- Adjustable joint between a measuring arm and its gauge holder, set by hand and then clamped.
- Datum: the arm's pivot, an M4 screw through an arm 8 mm thick.
- In the normal setting the holder's M4 screw stands 24.2 mm forward of the pivot and 14 mm above it, and the holder lies on the same side of the link as the arm.
- For short workpieces the holder moves to the link's other side, so both faces must serve.
- Both joints must turn when slackened.
- Gauge up to 0.2 kg; 200 N up or down in a collision, the most that the upright slide's motor can push, 26.8 mm forward of the pivot and 13.75 mm to the side of the link's face that meets the holder.
- Handled often, indoors.
- 100 a year.

The two joint positions set the length: 24.2 mm forward and 14 mm up are 28 mm apart, at 30°. Everything else can stay simple, a flat bar with two 4.5 mm holes for M4 screws.

Both faces are plain and parallel, so the holder clamps equally well on either. Counterbores would spoil that.

At 12 x 5 mm the bar is strong enough where a hole weakens it. A 200 N collision gives 5,360 N mm on a section modulus of 114 mm³, about 47 MPa. The gauge stands 16.25 mm to the side of the bar's middle, which adds 1,625 N mm across the thickness, on 31 mm³ another 52 MPa, and 2,810 N mm of twist, about 37 MPa of shear. Together that is about 120 MPa, half the 240 MPa at which 6061-T6 yields. The clamped pivot slips sooner: an M4 screw tightened to 4 kN holds about 0.15 x 4,000 N x 4 mm = 2,400 N mm, or 90 N at the gauge, so after a harder collision the link must be set again. The width also leaves 3.75 mm beside each hole for the clamped faces.

The ends run 6 mm past the hole centres, with 3 mm bevels that take the sharp corners off a part that is often handled. It is milled from 6061 and black anodised.

CAD program (build123d, mm):

```python
"""Probe link, lying flat with the arm's pivot at the origin.

x runs along the link to the holder's screw, 30 degrees above forward in the normal setting; z = 0 is the face against the arm.
"""

from functools import cache
from build123d import *

Z = Vector(0, 0, 1)
CUT = Mode.SUBTRACT
CLEAR = {2: 2.4, 2.5: 2.9, 3: 3.4, 4: 4.5, 5: 5.5, 6: 6.6}
LINK_T = 5
LINK_W = 12
LINK_L = 28
HOLDER_BEVEL = 3


def at(point, z=Z, x=None):
    return Plane(origin=point, x_dir=x, z_dir=z).location


def bosses(points, way, d, length, mode=Mode.ADD):
    with Locations(*[at(p, way) for p in points]):
        Cylinder(d / 2, length, align=(Align.CENTER, Align.CENTER, Align.MIN), mode=mode)


def holes(points, way, d, depth, lead=0):
    bosses(points, way, d, depth, CUT)
    if lead:
        with Locations(*[at(p, way) for p in points]):
            Cone(d / 2 + lead, d / 2, lead, align=(Align.CENTER, Align.CENTER, Align.MIN), mode=CUT)


def bevelled(a, b, bevel, plane=Plane.XY):
    with BuildSketch(plane) as sketch:
        Rectangle(a, b)
        chamfer(sketch.vertices(), bevel)
    return sketch.sketch


@cache
def make_probe_link():
    with BuildPart() as link:
        extrude(bevelled(LINK_L + LINK_W, LINK_W, HOLDER_BEVEL, Plane((LINK_L / 2, 0, 0))), LINK_T)
        holes([(0, 0, 0), (LINK_L, 0, 0)], Z, CLEAR[4], LINK_T)
    return link.part


result = make_probe_link()
```
